Low in an underwater vehicle, one part has to carry a tool at the bow, a sonar bracket and some trim weights. The vehicle needs ballast down there anyway.

Datum: the front seat's plane, over the front cross tube; x runs aft, y across, z up. Two clamp feet on that tube have M4 threads at x ±18, y ±40, and the sonar bracket sits on top there with the same screws. A third foot, on a tube at x 186, has M4 threads at x 168 and 204, y 70. The welded tubes may be 1.5 mm out.

Tools bolt to an upright face at x -88, with M6 bolts at y -24 and 56, z 21. Allow 100 N downward there. Flat weights, 110 x 40 mm, lie over the rear foot with M6 bolts at x 146 and 226, y 70. The sonar's underside is at z 43. Sea water; ten a year.

Weight is welcome here, so this is 5 mm mild steel, cut by laser, folded once and sealed in thick powder coat. Aluminium would only need more ballast.

The front is a plate 128 mm wide whose end turns up to z 41, under the sonar, as the tool's face. A single front clamp row would have to resist 100 N x 88 mm = 8.8 N m by friction. A spine back to the second tube turns that into a 47 N pull on the rear foot.

The spine is 20 mm wide. Where it leaves the plate, at x 27, it carries 7.5 N m on 20 x 5² / 6 = 83 mm³: 90 MPa, against 235 MPa at yield.

The front holes are slots 7.5 mm long for M4, which takes up 1.5 mm of frame error each way. The rear foot's screws are countersunk, because the weights lie flat over them.

CAD program (CadQuery, mm):

```python
"""Trim arm. Spans two cross tubes, so that its clamps bear no moment; the slots take up the cage's error, and the turned-up end takes plates or a tool."""

import cadquery as cq

CLEAR = {2: 2.4, 2.5: 2.7, 3: 3.4, 4: 4.5, 5: 5.5, 6: 6.6}
BOW_CROSS_X = -216
MID_CROSS_X = -30
CLAMP_BOLT_X = 18
SONAR_CLAMP_PITCH = 80
TRIM_T, TRIM_REACH, TRIM_RISE, TRIM_CORNER, TRIM_SLOT_L = 5, 88, 41, 5, 7.5
TRIM_YS, TRIM_HEEL, SPINE_W, TRIM_SPAN = (-48, 80), 27, 20, MID_CROSS_X - BOW_CROSS_X
SPINE_Y = TRIM_YS[1] - SPINE_W / 2
PLATE_SIZE = (110, 40)
PLATE_BOLT_PITCH = 80

BOW_STATION = cq.Plane((-TRIM_REACH, sum(TRIM_YS) / 2, TRIM_RISE - PLATE_SIZE[1] / 2), (0, 1, 0), (-1, 0, 0))
MIDDLE_STATION = cq.Plane((TRIM_SPAN, SPINE_Y, TRIM_T), (1, 0, 0), (0, 0, 1))
PLATE_BOLTS = [(way * PLATE_BOLT_PITCH / 2, 0) for way in (-1, 1)]
SPINE_SCREWS, SPINE_SINK_D = [(way * CLAMP_BOLT_X, 0) for way in (-1, 1)], 9  # ISO 10642 M4

(near, far), nose, tail = TRIM_YS, -2 * TRIM_REACH, TRIM_SPAN + PLATE_SIZE[0] / 2

# The folded sheet, with an inside radius of its own thickness
sheet = (
    cq.Workplane("XZ")
    .moveTo(-TRIM_REACH, TRIM_RISE)
    .lineTo(-TRIM_REACH, 2 * TRIM_T)
    .tangentArcPoint((2 * TRIM_T, -2 * TRIM_T))
    .lineTo(2 * tail, 0)
    .lineTo(2 * tail, TRIM_T)
    .lineTo(2 * TRIM_T - TRIM_REACH, TRIM_T)
    .tangentArcPoint((-TRIM_T, TRIM_T))
    .lineTo(TRIM_T - TRIM_REACH, TRIM_RISE)
    .close()
    .extrude(PLATE_SIZE[0], both=True)
)

outline = (
    cq.Workplane("XY")
    .polyline([(nose, near), (TRIM_HEEL, near), (TRIM_HEEL, far - SPINE_W), (tail, far - SPINE_W), (tail, far), (nose, far)])
    .close()
    .extrude(TRIM_RISE)
    .edges("|Z")
    .fillet(TRIM_CORNER)
)
slots = (
    cq.Workplane("XY")
    .rarray(2 * CLAMP_BOLT_X, SONAR_CLAMP_PITCH, 2, 2)
    .slot2D(TRIM_SLOT_L, CLEAR[4])
    .extrude(TRIM_RISE)
)

arm = sheet.intersect(outline.cut(slots))
arm = arm.faces(">Z").edges("|X").fillet(TRIM_CORNER)
for station in (BOW_STATION, MIDDLE_STATION):
    arm = arm.copyWorkplane(cq.Workplane(station)).pushPoints(PLATE_BOLTS).hole(CLEAR[6], TRIM_T)
arm = (
    arm.copyWorkplane(cq.Workplane(MIDDLE_STATION))
    .pushPoints(SPINE_SCREWS)
    .cskHole(CLEAR[4], SPINE_SINK_D, 90, TRIM_T)
)

result = arm
```
